A 355 mm fan wheel turns at 1,900 rpm round its own motor. Its back plate carries six blades and bolts to the rotor.

- Datum: the underside of the rotor's flange, 146 mm across. Below it is a 109.96 mm spigot, 2.3 mm long. Six M4 threads lie on a 132 mm circle, at 4, 60, 120, 180, 240 and 300 degrees.
- Blades are 1.5 mm thick, with back edges 16.5 mm above the datum. The first follows a 160 mm arc centred 74 mm from the axis at 0 degrees. Its 13 mm tabs lie at 96, 118 and 140 degrees along that arc.
- Each blade pulls outward with about 300 N, half of it here.
- The fixed housing reaches down to 8 mm above the datum between 50 and 74 mm from the axis, and to 27 mm out to 88 mm. The motor plate is at 36 mm.
- Refitting may shift the wheel by 0.04 mm at most, in one position only.
- Balance clips need an upright outer edge.
- Mass: 0.5 kg at most. Quantity: 20,000 a year.

A flat plate at the blades' height would run into the fixed housing. The plate is therefore drawn with a dish 18 mm deep. Its floor bolts to the rotor, and the flat ring outside it carries the blades.

It is pressed from 1.5 mm aluminium 5052-H32 and weighs 0.101 m² x 1.5 mm x 2,680 kg/m³ = 0.41 kg. Steel would weigh 1.2 kg. Inside bend radii are at least 3 mm, two thicknesses, so that the sheet does not crack.

Eighteen slots of 13.4 x 1.9 mm give the tabs 0.2 mm all round until they are staked. They lie on the flat ring and are pierced after drawing, which would otherwise distort them.

The centre hole is shaved to 110 mm, which leaves 0.04 mm of play on the spigot. One of the 4.5 mm screw holes follows the thread that stands 4 degrees, or 4.6 mm, off its pitch, so the wheel fits in one position only.

The rim stands 9 mm up. It takes the balance clips and stiffens the edge.

The model, in CadQuery:

```python
"""Back plate. Heights are from the upper face of the flat ring, 18 mm above the datum, the underside of the rotor's flange."""

from math import cos, radians, sin, tan
import cadquery as cq

WHEEL_R, SHEET, RIM_BEND, RIM_H = 177.5, 1.5, 3, 9
DISH_R, DISH_BEND = 99, 8
DISH_DEPTH, DISH_FLOOR_R = 18, 84
BLADES = 6
BLADE_R = 160
BLADE_OFFSET = 74
BACK_TABS = (96, 118, 140)
SLOT_L = 13.4
SLOT_W = 1.9
CENTRE_HOLE = 110
BOLTS = 6
BOLT_R = 66
BOLT_HOLE = 4.5
BOLT_INDEX = 4  # degrees that one screw stands off its pitch, so that the wheel only goes on as it was balanced


def polar(r, angle):
    return r * cos(radians(angle)), r * sin(radians(angle))


WHEEL_SCREWS = [polar(BOLT_R, 360 / BOLTS * k + BOLT_INDEX * (k == 0)) for k in range(BOLTS)]


def drawn_shell(line, radii, thickness):
    """Sheet of revolution that lies to the right of a line of (r, z) corners."""
    corners = [cq.Vector(*p) for p in line]
    ways = [(b - a).normalized() for a, b in zip(corners, corners[1:])]

    def right(point, way):
        return point + cq.Vector(way.y, -way.x) * thickness

    near, far = [], []  # start and end of each bend on the two sides of the sheet
    for corner, u, v, radius in zip(corners[1:], ways, ways[1:], radii):
        run = radius * tan(u.getAngle(v) / 2)
        start, end = corner - u * run, corner + v * run
        near.append((start, end))
        far.append((right(start, u), right(end, v)))

    first, last = right(corners[0], ways[0]), right(corners[-1], ways[-1])
    profile = cq.Workplane("XZ").moveTo(*line[0])
    for start, end in near:
        profile = profile.lineTo(start.x, start.y).tangentArcPoint((end.x, end.y), relative=False)
    profile = profile.lineTo(*line[-1]).lineTo(last.x, last.y)
    for start, end in reversed(far):
        profile = profile.lineTo(end.x, end.y).tangentArcPoint((start.x, start.y), relative=False)
    return profile.lineTo(first.x, first.y).close().revolve(360, (0, 0, 0), (0, 1, 0))


def turn(angle):
    return cq.Location((0, 0, 0), (0, 0, 1), angle)


def tab_place(angle):
    """On the first blade's arc, x across the sheet and y along it."""
    return cq.Location((BLADE_OFFSET, 0, 0)) * turn(angle) * cq.Location((BLADE_R, 0, 0))


def slot_places(tabs):
    return [turn(360 / BLADES * k) * tab_place(a) for k in range(BLADES) for a in tabs]


BACK_LINE = [(0, -DISH_DEPTH), (DISH_FLOOR_R, -DISH_DEPTH), (DISH_R, 0), (WHEEL_R - SHEET, 0), (WHEEL_R - SHEET, RIM_H)]
BACK_RADII = [DISH_BEND, DISH_BEND, RIM_BEND]

openings = (
    cq.Workplane("XY")
    .circle(CENTRE_HOLE / 2)
    .pushPoints(WHEEL_SCREWS)
    .circle(BOLT_HOLE / 2)
    .pushPoints(slot_places(BACK_TABS))
    .rect(SLOT_W, SLOT_L)
    .extrude(2 * DISH_DEPTH, both=True)
)

result = drawn_shell(BACK_LINE, BACK_RADII, SHEET).cut(openings)
```
